An air cylinder brakes by trapping air when a boss on the piston enters the end cover. This ring must shut that path, then open it when the piston leaves.

1. It lives in a cover groove 13.2 mm in diameter and 2.7 mm wide. The groove's side walls both have a 10.8 mm bore. Take the wall nearer the port as datum.
2. The boss is 10 mm in diameter, with a lead from 9.2 mm over its first 1 mm. It enters toward the datum at up to 500 mm/s.
3. Air pressing toward the datum must be held, at up to 12.5 bar on average.
4. Air from the port must pass with little pressure, through at least 10 mm² at every point, even with the boss inside.
5. The ring must find the boss without help.
6. It works greased, at 0 to 60 °C, in air without oil.
7. We make 10,000 a year.

One ring can do both jobs if it floats: pressed against the datum wall it seals, and lifted off it lets air by. NBR suits grease and this temperature range. It is compression moulded, parted under the feet so that no flash line crosses the back or the lip.

The ring is 1.6 mm thick and 11.9 mm outside. Its flat back covers the 10.8 mm bore by 0.55 mm all round. The lip is 9.7 mm, a 0.3 mm interference on the boss.

Feet 0.7 mm high reach out to 12.8 mm and centre the ring in the groove within 0.2 mm, less than the 0.25 mm between the lip and the boss's 9.2 mm tip. They leave 2.7 - 1.6 - 0.7 = 0.4 mm of float. Lifted that far, the ring opens π x 10.8 x 0.4 = 13.6 mm² at the wall. Two crossing channels, 5.5 mm wide, cut the feet into four and pass 4 x 5.5 x 0.7 = 15.4 mm².

The boss sets the channels' width. Where the air turns out of them into the gap round the boss, it finds 4 x 5.5 x 0.4 = 8.8 mm² straight ahead, and 8 x 0.29 = 2.3 mm² sideways behind the feet: 11.1 mm² in all. Channels 4 mm wide would give 6.4 + 2.3 = 8.7 mm² and miss the 10 mm².

The boss also stretches the ring, by up to 0.3 mm in diameter, and this sets the outside. At 12.2 mm the stretched ring still stands 0.5 mm from the groove, and the air turns into the channels through 4 x 5.5 x 0.5 = 11.0 mm². A ring moulded 12.2 mm outside would stretch to 12.5 mm and leave 4 x 5.5 x 0.35 = 7.7 mm². The feet stretch to 13.1 mm at most, so they don't rub in the groove.

The part in CadQuery (millimetres):

```python
"""Cushion seal. A check valve: its flat back shuts on the groove's shoulder; its feet centre it and let fresh air by.

The back, at z = -1.6, shuts on the datum wall; the feet stand on z = 0 and point away from that wall.
"""

import cadquery as cq

BORE = 20
EDGE = 0.3  # broken edges
CHECK_D = 13.2
BOSS_D = 10
# The boss stretches the ring and its feet by up to 0.3
CHECK_BORE, CHECK_OD, CHECK_T = BOSS_D - 0.3, CHECK_D - 1.3, 1.6
FOOT_BORE, FOOT_D, FOOT_H, FOOT_GAP = 10.6, CHECK_D - 0.4, 0.7, 5.5


def turned(outline):
    """Revolves an outline of (diameter, z) about the Z axis."""
    return (
        cq.Workplane("XZ")
        .polyline([(d / 2, z) for d, z in outline])
        .close()
        .revolve(360, (0, 0, 0), (0, 1, 0))
    )


# A cross of air channels through all that stands above z = 0
channel = cq.Workplane("XY").rect(BORE, FOOT_GAP).extrude(BORE)
channels = channel.union(channel.rotate((0, 0, 0), (0, 0, 1), 90))

feet = (
    cq.Workplane("XY")
    .circle(FOOT_D / 2)
    .circle(FOOT_BORE / 2)
    .extrude(FOOT_H)
    .cut(channels)
)

seal = turned([
    (CHECK_BORE + 0.5, -CHECK_T), (CHECK_OD, -CHECK_T), (CHECK_OD, 0), (FOOT_BORE, 0),
    (CHECK_BORE, -CHECK_T / 2), (CHECK_BORE, EDGE - CHECK_T),
]).union(feet)

result = seal
```
